This lever presses the right side of a music folder against a back plate until a thumb frees it. Datum: the pivot axis at the product's middle plane, seen by the player.

- Pivot: a 4.2 mm sleeve, fixed in the lever for good. Beside it there is room from 0.35 to 1.9 mm right of the middle plane, between a flange and a spring coil.
- Plate: its face is 17 mm behind the axis. Press on a round horn of 6 mm radius, 24.3 mm right and 61.2 mm up.
- Upright: its face is 13.1 mm behind the axis, 3.9 mm wide, reaching 2 mm above it. Use it as the open stop.
- Spring leg: it pushes toward the player on a face 5.5 mm in front of the axis, 8.5 mm down, out to 7 mm right, with 151 N mm shut.

The thumb pushes below the axis with up to 25 N. A twin works on the left. Open the tip 20 mm or more. Outdoor use; 5,000 a year.

A strip standing on edge is stiff in the direction it presses and fits the narrow slot beside the sleeve. I use 1.5 mm half-hard brass, blanked, bent, tumbled and silver-plated. Soft solder in the 4.3 mm eye does not anneal it.

Above the eye the strip swings outward in an S, with bends of 8 to 14 mm radius, and ends in a straight edge that lies on the horn. At 62 mm up, the spring gives 2.4 N there.

Below the eye the strip folds outward into half of a round pad, 17.6 mm high and reaching 10 mm to the right. Its back face takes the spring leg. The pad's middle is 12.4 mm below the axis, so about 10 mm of thumb travel opens the tip by 46 mm. The price is a push of 12 N to start.

The rounded heel behind the fold meets the upright at 42 degrees and stops the lever.

CAD program (FreeCAD, mm):

```python
"""Right lever."""

from math import cos, radians, sin, tan

import FreeCAD as App
import Part
from FreeCAD import Vector

PILLAR_Y, PILLAR_L = 24, 17
HUB_GAP = 0.1
FLANGE_T = 0.3
LEVER_T, FOLD_R = 1.5, 1.2
LEVER_Y = (HUB_GAP + LEVER_T) / 2 + FLANGE_T
EYE_D, EYE_HOLE = 7.4, 4.3
PAD_D, PAD_W, PAD_X, PAD_Z = 17.6, 20, -7, -12.4
PAD_TOP, PAD_BOTTOM = PAD_Z + PAD_D / 2, PAD_Z - PAD_D / 2
FOLD_X = PAD_X + LEVER_T + FOLD_R
FINGER = [(LEVER_Y, -25), (LEVER_Y, 14), (21, 32.5), (19, 58.5), (27, 67.5)]
FINGER_RADII = [10, 14, 8]
FRONT_EDGE = [(-3.8, 1), (-0.6, 12), (2.3, 23), (7.1, 35), (14, 59.5), (15.2, 65)]
BACK_EDGE = [(PILLAR_L, 65), (PILLAR_L, 59), (11, 35), (7.3, 23), (4.9, 12), (EYE_D / 2, 0)]
EDGE_R, TIP_R, HEEL_R = 25, 0.8, 1.5
TAIL_EDGE = [(0, -6), (-0.7, PAD_BOTTOM)]  # its heel is the open stop


def polar(length, angle):
    return Vector(length * cos(radians(angle)), length * sin(radians(angle)), 0)


def line(start, end):
    return Part.LineSegment(start, end).toShape()


def arc(start, middle, end):
    return Part.Arc(start, middle, end).toShape()


def fillet_polyline(points, radii):
    """An open polyline with a radius for each of its inner corners."""
    edges = []
    last = points[0]
    for before, corner, after, radius in zip(points, points[1:], points[2:], radii):
        if radius == 0:
            edges.append(line(last, corner))
            last = corner
            continue
        back = (before - corner).normalize()
        ahead = (after - corner).normalize()
        half = back.getAngle(ahead) / 2
        start = corner + back * (radius / tan(half))
        middle = corner + (back + ahead).normalize() * (radius / sin(half) - radius)
        end = corner + ahead * (radius / tan(half))
        edges += [line(last, start), arc(start, middle, end)]
        last = end
    edges.append(line(last, points[-1]))
    return edges


def finger_path():
    return fillet_polyline([Vector(PAD_X, -y, z) for y, z in FINGER], FINGER_RADII)


def lever_profile(depth):
    """The lever from the side, up to the fold of its pad."""
    points = [(FOLD_X, PAD_TOP), *FRONT_EDGE, *BACK_EDGE, polar(EYE_D / 2, -60), *TAIL_EDGE, (FOLD_X, PAD_BOTTOM)]
    points = [Vector(p[0], 0, p[1]) for p in points]
    radii = [EDGE_R] * 5 + [TIP_R] * 2 + [EDGE_R] * 4 + [0, 0, HEEL_R, HEEL_R]
    outline = fillet_polyline(points, radii) + [line(points[-1], points[0])]
    body = Part.Face(Part.Wire(outline)).extrude(Vector(0, -depth, 0))
    eye = Part.makeCylinder(EYE_D / 2, depth, Vector(0, 0, 0), Vector(0, -1, 0))
    hole = Part.makeCylinder(EYE_HOLE / 2, depth, Vector(0, 0, 0), Vector(0, -1, 0))
    return body.fuse(eye).cut(hole)


def thicken(face, thickness):
    """A solid from a flat or bent face, with its sides square to the face."""
    if isinstance(face.Surface, Part.Plane):
        return face.extrude(face.normalAt(0, 0) * thickness)
    cap = face.makeOffsetShape(thickness, 1e-5).Faces[0]
    sides = []
    for edge in cap.Edges:
        middle = Part.Vertex(edge.valueAt((edge.FirstParameter + edge.LastParameter) / 2))
        nearest = min(face.Edges, key=lambda e: e.distToShape(middle)[0])
        sides.append(Part.makeRuledSurface(nearest, edge))
    skin = Part.makeCompound([face, cap] + sides)
    skin.sewShape()
    solid = Part.Solid(skin.Shells[0])
    if solid.Volume < 0:
        solid.reverse()
    return solid


# the finger's curved side
band = [edge.extrude(Vector(2 * PILLAR_L, 0, 0)) for edge in finger_path()]
profile = lever_profile(2 * PILLAR_Y)
middle = [face for strip in band for face in strip.common(profile).Faces]

fold = Vector(FOLD_X, -LEVER_Y - LEVER_T / 2 - FOLD_R, PAD_BOTTOM)
pad_end = fold.y - PAD_W / 2
fold_outer = Vector(FOLD_X, -LEVER_Y + LEVER_T / 2, PAD_BOTTOM)
fold_inner = Vector(FOLD_X, -LEVER_Y - LEVER_T / 2, PAD_BOTTOM)
pad_outer = Vector(PAD_X, fold.y, PAD_BOTTOM)
pad_inner = Vector(PAD_X + LEVER_T, fold.y, PAD_BOTTOM)
end_outer = Vector(PAD_X, pad_end, PAD_BOTTOM)
end_inner = Vector(PAD_X + LEVER_T, pad_end, PAD_BOTTOM)
section = Part.Wire([
    arc(fold_outer, fold + polar(FOLD_R + LEVER_T, 135), pad_outer),
    line(pad_outer, end_outer),
    line(end_outer, end_inner),
    line(end_inner, pad_inner),
    arc(pad_inner, fold + polar(FOLD_R, 135), fold_inner),
    line(fold_inner, fold_outer),
])

round_y = -(PAD_W - PAD_D) / 2
top, round_top = Vector(PAD_X, 0, PAD_TOP), Vector(PAD_X, round_y, PAD_TOP)
bottom, round_bottom = Vector(PAD_X, 0, PAD_BOTTOM), Vector(PAD_X, round_y, PAD_BOTTOM)
pad_outline = Part.Wire([
    line(top, round_top),
    arc(round_top, Vector(PAD_X, -PAD_W / 2, PAD_Z), round_bottom),
    line(round_bottom, bottom),
    line(bottom, top),
])
pad = (
    Part.Face(section)
    .extrude(Vector(0, 0, PAD_D))
    .common(Part.Face(pad_outline).extrude(Vector(FOLD_X - PAD_X, 0, 0)))
)

layers = [thicken(face, side * LEVER_T / 2) for face in middle for side in (1, -1)]
lever = layers[0].fuse(layers[1:]).removeSplitter().fuse(pad).removeSplitter()

result = lever
Part.show(result)
```
